Background: a tracked robot hangs its two track units on the walls of its hull. This is that wall, 200 a year, one for each side.

Positions are x from the rear panel and z from the ground, in mm.

- Covers the edges of the floor and upper shell, 3 mm stainless steel 304. Their outer faces pass through (2, 100), (790, 100), (900, 225), (900, 346), (853, 368), (135, 368) and (2, 244). All their bends are 7 mm outside.
- Drive housing: 54 mm pilot at (46, 177), four M6 screws on a 70 mm circle, at 45°. A 6 mm plate backs it inside.
- Track mounts: M8 screws at x 300 ±30 and 580 ±30, z 260 ±22. A cross wall meets the inside at x 300 and at x 580.
- Load: 1,240 N upward, 100 mm outboard of the wall, shared by both mounts.
- Must keep out water, mud and disinfectant. The flanges of the drive housing and the track mounts cover their holes from outside, bedded in non-setting sealant.

The wall must seal against bent sheets and pass the track's load into the cross walls. I make it a flat laser-cut plate of 3 mm stainless steel 304, the same as its neighbours, for an even weld.

With no bends and no countersinks it has no hand: turned over, the same blank serves the other side.

Its corners have a radius of 7 mm, to follow the neighbours' bends. The rear foot stays square.

Each mount takes 1,240 × 100 / 2 = 62 N m. Over the 44 mm between its bolt rows that is 1,400 N, or 700 N a bolt, and the cross wall stands between the bolts to take it. The 3 mm plate bends only over the 30 mm between bolt and wall; jolts remain to be tested.

The pilot hole is 54.3 mm, which leaves 17 mm of plate to the rear edge. Screw holes are 6.6 and 9 mm.

CAD program (build123d, mm):

```python
"""Hull side, drawn flat: x runs from the rear panel, y is the height from the ground, and z = 0 is the middle of the thickness."""

import math
from build123d import *

CLEAR = {3: 3.4, 4: 4.5, 5: 5.5, 6: 6.6, 8: 9, 10: 11}  # clearance holes


def polar(radius, angle, centre=(0, 0)):
    return (centre[0] + radius * math.cos(math.radians(angle)), centre[1] + radius * math.sin(math.radians(angle)))


def circle_of(radius, count, first=0):
    return [polar(radius, first + 360 * k / count) for k in range(count)]


def grid(xs, ys):
    return [(x, y) for x in xs for y in ys]


def shifted(spots, by):
    return [(x + by[0], y + by[1]) for x, y in spots]


def about(half, middle=0):
    return (middle - half, middle + half)


WALL = 3
WALL_BEND = 4
FLOOR_Z, KNEE_Z, RIM_Z, SLOPE = 100, 245, 368, 43
PANEL_T = 2
DECK_FRONT = 853
NOSE_X = 900
NOSE_Z = 346
BOW_X = 790
BOW_Z = 225
FRAME_KNEE = (PANEL_T, KNEE_Z - PANEL_T * math.tan(math.radians(90 - SLOPE) / 2))
FRAME_CREST = (PANEL_T + (RIM_Z - FRAME_KNEE[1]) / math.tan(math.radians(SLOPE)), RIM_Z)
MOUNT_X, MOUNT_Z, MOUNT_BOLTS = (300, 580), 260, (30, 22)  # the track frames bolt on at the bulkheads
SPROCKET = (46, 177)
GEARBOX_SCREWS = circle_of(35, 4, 45)
HOUSING_PILOT = 54
CUT = Mode.SUBTRACT


def outline(*points):
    """A face through points. A third number rounds that corner, or chamfers it if negative."""
    corners, edges = [], []
    for k, point in enumerate(points):
        here, size = Vector(*point[:2]), point[2] if len(point) > 2 else 0
        back, on = ((Vector(*points[(k + step) % len(points)][:2]) - here).normalized() for step in (-1, 1))
        half = math.radians(back.get_angle(on)) / 2
        reach = size / math.tan(half) if size > 0 else -size
        corners.append((here + back * reach, here + (back + on).normalized() * (size / math.sin(half) - size) if size > 0 else None, here + on * reach))
    for (start, middle, end), following in zip(corners, corners[1:] + corners[:1]):
        if (end - start).length > 1e-6:
            edges.append(Edge.make_line(start, end) if middle is None else Edge.make_three_point_arc(start, middle, end))
        if (following[0] - end).length > 1e-6:
            edges.append(Edge.make_line(end, following[0]))
    face = Face(Wire(edges))
    return face if face.normal_at().Z > 0 else -face


def holes(d, spots, plane=Plane.XY, reach=40):
    """Holes square to a plane, to reach on both sides of it."""
    with Locations(*[plane.location * Pos(*spot) for spot in spots]):
        Cylinder(d / 2, 2 * reach, mode=CUT)


MOUNT_SCREWS = [spot for x in MOUNT_X for spot in grid(about(MOUNT_BOLTS[0], x), about(MOUNT_BOLTS[1], MOUNT_Z))]

corner = WALL + WALL_BEND
with BuildPart() as side:
    extrude(outline((PANEL_T, FLOOR_Z), (BOW_X, FLOOR_Z, corner), (NOSE_X, BOW_Z, corner), (NOSE_X, NOSE_Z, corner), (DECK_FRONT, RIM_Z, corner), (*FRAME_CREST, corner), (*FRAME_KNEE, corner)), WALL / 2, both=True)
    holes(HOUSING_PILOT + 0.3, [SPROCKET])
    holes(CLEAR[6], shifted(GEARBOX_SCREWS, SPROCKET))
    holes(CLEAR[8], MOUNT_SCREWS)

result = side.part
```
